- Closes a service opening in a spray robot's wrist, behind which lie cables and two grease plugs.
- Opening: round, 54 mm, in a flat machined face.
- Fixing points in that face: three M3 threads, 6 mm deep, at 32.5 mm from the opening's centre, at 0° and ±106°.
- A 1 mm rubber gasket lies between, and is squeezed to 0.8 mm.
- Outside: paint mist, wiping with wet cloths, an occasional push by hand. IP54 wanted.
- It moves with the wrist, so it should be light.
- 300 a year. Fitters take it off for greasing.

This is a flat cover over a round hole, so it is laser-cut sheet with no forming. 5052-H32 resists damp, is light, and takes the arm's white paint.

The disc is 70 mm across and overlaps the 54 mm opening by 8 mm all round, a broad land for the gasket. The screws sit close to that edge. Instead of a larger disc, three lobes of 4.2 mm radius go round the holes and leave 2.5 mm of metal outside each.

Thickness follows from the widest gap between screws: 148°, or 62 mm in a straight line. Over that length the edge must keep pressing on the rubber, and 2 mm sheet is too thin for that. The disc stands out 26 mm beyond the line between those two screws. Squeezed by 0.2 mm, the rubber there pushes back with some 0.7 MPa on 630 mm², or 440 N. That push fades as the edge rises, but the edge of a 2 mm sheet still bends up by nearly 0.2 mm before the two balance, and the squeeze left is too small to rely on against paint mist. So the sheet is 4 mm, which is eight times as stiff and keeps about half the squeeze there, for 21 g more. The holes are 3.4 mm for M3 button-head screws, whose low heads are easy to wipe clean. They are 10 mm long: 4.8 mm passes through the sheet and the squeezed rubber, and 5.2 mm goes into the 6 mm threads.

CAD program (CadQuery, mm):

```python
"""Wrist cap."""

import math
import cadquery as cq

WRIST_CAP_R = 35
WRIST_CAP_T = 4  # stiff enough to press on the gasket across the widest gap between screws
WRIST_CAP_SCREW_R = 32.5
WRIST_CAP_SPREAD = 106
M3_CLEARANCE = 3.4  # clearance hole


def polar(r, angle, centre=(0, 0)):
    return centre[0] + r * math.cos(math.radians(angle)), centre[1] + r * math.sin(math.radians(angle))


WRIST_CAP_SCREWS = [polar(WRIST_CAP_SCREW_R, a) for a in (0, WRIST_CAP_SPREAD, -WRIST_CAP_SPREAD)]

lobes = cq.Workplane("XY").pushPoints(WRIST_CAP_SCREWS).circle(4.2).extrude(WRIST_CAP_T)

result = (
    cq.Workplane("XY")
    .circle(WRIST_CAP_R)
    .extrude(WRIST_CAP_T)
    .union(lobes)
    .faces(">Z")
    .workplane(origin=(0, 0, 0))
    .pushPoints(WRIST_CAP_SCREWS)
    .hole(M3_CLEARANCE)
)
```
